For the short-circuit release of a 125 A breaker we need a winding that carries the full current all the time. At 1,200 A it must give at least 2,000 ampere-turns; at 125 A it may lose 2 W when hot.

Datum: the solenoid's axis, seen with the axis upright. The winding goes over a plastic tube, 7.4 mm in diameter, between two washers 14.3 mm apart. A steel yoke runs past 7.9 mm behind the axis.

Two copper braids are brazed to its ends. The lower one lies on a surface 7.3 mm in front of the axis and spans 6.7 to 11.7 mm to the right. The upper one lies against a surface 7.3 mm to the right of the axis and needs about 4 mm of contact, between 1.5 and 6 mm in front. The braid centres are 9.1 mm apart in height. Bare metal is needed there only. Yearly need: 400,000.

The ampere-turns set the count: 2,000 / 1,200 = 1.67 turns. I take 1.75, which gives 2,100 and puts both ends where the braids are.

Flat copper, 5 mm along the axis and 3.5 mm across, uses the room well. At 5.2 mm pitch the winding is 9.1 + 5 = 14.1 mm long between washers 14.3 mm apart. The mean radius of 5.55 mm leaves 0.1 mm round the tube and 0.6 mm to the yoke.

The section is 17.5 mm², or 14.5 mm² over the 12.5 mm where the ends are milled, and the length about 79 mm, so the resistance is 0.08 mΩ and the loss at 125 A about 1.3 W cold, or 1.8 W when 100 K warmer, within the 2 W.

It is wound left-handed on a mandrel. The lower end runs straight to the right for 11.7 mm, and the upper one straight forward for 6 mm, each offering a flat face to its braid. Varnish insulates the turns, and the ends are masked for brazing.

At the front right the lower end, the middle turn and the upper end lie one above another. At full height that is 3 x 5 = 15 mm of copper in 14.1 mm: each end would cut into the turn, by up to 0.65 mm, most of the current would bypass the turns and the 2,000 ampere-turns would be missed. So both ends lose 0.85 mm of height where they cross the turn. This is milled off the straight blank before winding: from the top of the lower end over the first 6.5 mm after the curve, and from the underside of the upper end over its whole 6 mm. That leaves the ends 4.15 mm high there and 0.2 mm clear of the turn. The lower braid starts beyond the milled length, at 6.7 mm, and the upper one still has 4.15 mm of height to lie against.

The part in CadQuery (millimetres):

```python
"""Coil."""

import cadquery as cq

COIL_R = 5.55
COIL_W = 5
COIL_T = 3.5
COIL_PITCH = 5.2
COIL_TURNS = 1.75
COIL_LEGS = (11.7, 6)
RELIEF = 0.85  # height milled off each leg where it crosses the middle turn
RELIEF_L = 6.5  # on the first leg, short of its braid; the last leg's is full length
STUB = 0.1  # the start of each leg, made in one piece with the coil, at full height

rise = COIL_PITCH * COIL_TURNS


def leg(plane, origin, length):
    return (
        cq.Workplane(plane, origin=origin)
        .center(COIL_R, 0)
        .rect(COIL_T, COIL_W)
        .extrude(length)
    )


# A left-handed coil about z that starts on the x axis and ends on the y axis
corners = [
    (COIL_R - COIL_T / 2, -COIL_W / 2),
    (COIL_R + COIL_T / 2, -COIL_W / 2),
    (COIL_R + COIL_T / 2, COIL_W / 2),
    (COIL_R - COIL_T / 2, COIL_W / 2),
]
helices = [
    cq.Wire.makeHelix(
        COIL_PITCH, rise, r, center=cq.Vector(0, 0, z), lefthand=True
    ).Edges()[0]
    for r, z in corners
]
faces = [
    cq.Face.makeRuledSurface(helices[i], helices[(i + 1) % 4]) for i in range(4)
]

# The stubs close the ends of the coil
faces += leg("XZ", (0, 0, 0), -STUB).faces("not <Y").vals()
faces += leg("YZ", (0, 0, rise), STUB).faces("not <X").vals()
coil = cq.Workplane(obj=cq.Solid.makeSolid(cq.Shell.makeShell(faces)))

# The legs are relieved before they join the coil, so that the turn stays whole
first_leg = leg("XZ", (0, STUB, 0), -(COIL_LEGS[0] - STUB)).cut(
    leg("XZ", (0, STUB, COIL_W - RELIEF), -(RELIEF_L - STUB))
)
last_leg = leg("YZ", (STUB, 0, rise), COIL_LEGS[1] - STUB).cut(
    leg("YZ", (STUB, 0, rise - COIL_W + RELIEF), COIL_LEGS[1] - STUB)
)

result = coil.union(first_leg).union(last_leg)
```
